Design the bearing housing for a small vertical spindle that turns 128 g wafers at up to 120 rpm. Its datum is the underside of a 6 mm deck, on the spindle's axis.

The deck has a Ø28 H7 hole and four M3 threads on a Ø39 circle, reached from above. Two angular contact bearings with Ø22 x 6 outer rings sit back to back at heights 0 to 6 and 34 to 40. A Ø13 sleeve turns between them. A wave spring, 21.6 outside and 17 inside, preloads the pair: it is 2.8 high when free and gives 55 N at 1.6. It acts on the lower outer ring only, since the upper bearing must fix the spindle's height. From 20 up, a moving arm passes 15 from the axis.

We build 150 a year.

One bearing must stand still and the other must follow a spring, so the two seats differ. The upper ring rests on a solid shoulder in a 22 mm H6 seat. The lower one slides in a 22.01 mm seat, 7.6 mm deep: 6 for the ring and 1.6 for the compressed spring. The spring's rate is 55 / 1.2 = 46 N/mm, so 0.1 mm of scatter in lengths changes the preload by only 5 N.

The housing is turned from 6061 and black anodised, with the seats left bare. The barrel is Ø28, which leaves 1 mm beside the passing arm and 3 mm of wall round the bearings. Between the seats the bore is 18 mm, clear of the sleeve by 2.5 mm.

A Ø27.96 spigot fills the deck's hole. A Ø46 flange, 4 mm thick, lies on the deck and takes the four M3 screws.

CAD program (OpenSCAD, mm):

```openscad
// Spindle housing. The upper bearing rests on its shoulder and sets the chuck's height. The lower one's outer ring slides, and a wave spring pushes it away from the other.

$fn = 96;
eps = 0.01;

CLEARANCE = 3.4;  // M3, ISO 273 medium
LEAD_IN = 0.3;
END_CHAMFER = 0.5;
SPIGOT_PLAY = 0.04;
DECK_Z = 94.5;
DECK_T = 6;
CHUCK_FACE = 145.5;
CHUCK_T = 5;
FLANGE_Z = CHUCK_FACE - CHUCK_T;
SHOULDER = 6;
SPINDLE_BEARING = [10, 13.8, 22, 6];  // 7900, two back to back: bore, over the inner ring, outside, width
HOUSING_D = 28;
HOUSING_BORE = 18;
HOUSING_H = FLANGE_Z - SHOULDER - DECK_Z;
SLIDING_SEAT_D = 22.01;  // 22 G6, for the lower outer ring; the upper one lies in 22 H6
WAVE_FITTED = 1.6;
HOUSING_FLANGE_D = 46;
HOUSING_FLANGE_T = 4;
HOUSING_SCREW_R = 19.5;

seat = SPINDLE_BEARING[2] / 2;
width = SPINDLE_BEARING[3];
outer = HOUSING_D / 2;
spigot = (HOUSING_D - SPIGOT_PLAY) / 2;
sliding = SLIDING_SEAT_D / 2;
spring_seat = width + WAVE_FITTED;

module body() {
    rotate_extrude()
        polygon([
            [sliding, LEAD_IN],
            [sliding + LEAD_IN, 0],
            [outer - END_CHAMFER, 0],
            [spigot, END_CHAMFER],
            [spigot, DECK_T],
            [HOUSING_FLANGE_D / 2, DECK_T],
            [HOUSING_FLANGE_D / 2, DECK_T + HOUSING_FLANGE_T],
            [outer, DECK_T + HOUSING_FLANGE_T],
            [outer, HOUSING_H],
            [seat + LEAD_IN, HOUSING_H],
            [seat, HOUSING_H - LEAD_IN],
            [seat, HOUSING_H - width],
            [HOUSING_BORE / 2, HOUSING_H - width],
            [HOUSING_BORE / 2, spring_seat],
            [sliding, spring_seat]
        ]);
}

module screw_holes() {
    for (k = [0:3])
        rotate([0, 0, 45 + 90 * k])
            translate([HOUSING_SCREW_R, 0, DECK_T - eps])
                cylinder(d = CLEARANCE, h = HOUSING_FLANGE_T + 2 * eps);
}

difference() {
    body();
    screw_holes();
}
```
